- Connects the laminated core of a 400 V linear motor to its housing's earth point, for life: it is cast in resin and can't be reached again.
- Datum: the core's rear end face (y = 0) and the underside of the housing's roof (z = 0), which is level with the core's top.
- Core: about 100 sheets of 0.5 mm electrical steel, stacked across the motor's width and insulated from each other by varnish. Laser seams across the core's top join them all. The rear end face is their bare cut edges, flat for more than 20 mm below z = 0.
- Earth point: an M2.5 screw up into the roof at y = 20. It also clamps the solder tag of the earth wire, 0.75 mm² copper about 2 m long.
- A cable block begins at y = 26.
- The strap is on the core before the core is lowered into the housing.
- 1,500 a year.

One end is welded and the other clamped bare, so I use stainless 304: it welds to the core's steel and needs no plating that would burn off at the weld. It is laser-cut from 0.61 mm sheet, 6 mm wide, and bent once.

The 7 mm leg lies down the core's end face. A weld across its 6 mm width meets 12 sheets, and the core's laser seams connect the others to them. The other leg runs flat under the roof to y = 23, 3 mm short of the cable block, with a 2.7 mm hole at y = 20. The inner bend radius is 0.8 mm.

Stainless conducts poorly, but the path is short: 0.72 µΩ·m × 20 mm / 3.66 mm² = 4 mΩ. The earth wire itself has 0.0175 × 2 / 0.75 = 47 mΩ, so the strap hardly adds to it.

The part in OpenSCAD (millimetres):

```openscad
// Earth strap.
// Its leg is welded to the rear end tooth; the earth screw clamps its other end to the roof.

$fn = 96;
eps = 0.01;

CLEAR = [[2, 2.2], [2.5, 2.7], [3, 3.4], [4, 4.5], [5, 5.5]];  // clearance holes
POLE = 12;  // half the magnetic period
CORE_Y = 63.5;
SEGMENTS = 2;
SEGMENT_L = 4 * POLE;
SEGMENT_YS = [for (k = [0 : SEGMENTS - 1]) CORE_Y + (k - (SEGMENTS - 1) / 2) * SEGMENT_L];
JOINT_YS = [for (k = [0 : SEGMENTS]) SEGMENT_YS[0] + (k - 0.5) * SEGMENT_L];
END_SLOT = 1;
END_W = 4.5;
END_L = END_SLOT + END_W;
STRAP_W = 6;
STRAP_T = 0.61;
STRAP_LEG = 7;
STRAP_R = 0.8;
SMALL_SCREW = 2.5;
EARTH_AT = [15.5, 137];
STRAP_L = EARTH_AT[1] + STRAP_W / 2 - JOINT_YS[SEGMENTS] - END_L;

// points of an arc about c, from angle a to angle b
function arc(c, r, a, b, n = $fn / 4) =
    [for (i = [0 : n]) let (t = a + (b - a) * i / n) c + r * [cos(t), sin(t)]];

module side() {
    bend_r = STRAP_R + STRAP_T;
    bend_at = [bend_r, -bend_r];
    polygon(concat(
        [[0, -STRAP_LEG]],
        arc(bend_at, bend_r, 180, 90),
        [[STRAP_L, 0], [STRAP_L, -STRAP_T]],
        arc(bend_at, STRAP_R, 90, 180),
        [[STRAP_T, -STRAP_LEG]]
    ));
}

module earth_strap() {
    difference() {
        rotate([90, 0, 90])
            linear_extrude(STRAP_W, center = true)
                side();
        translate([0, STRAP_L - STRAP_W / 2, -STRAP_T - eps])
            cylinder(d = lookup(SMALL_SCREW, CLEAR), h = STRAP_T + 2 * eps);
    }
}

earth_strap();
```
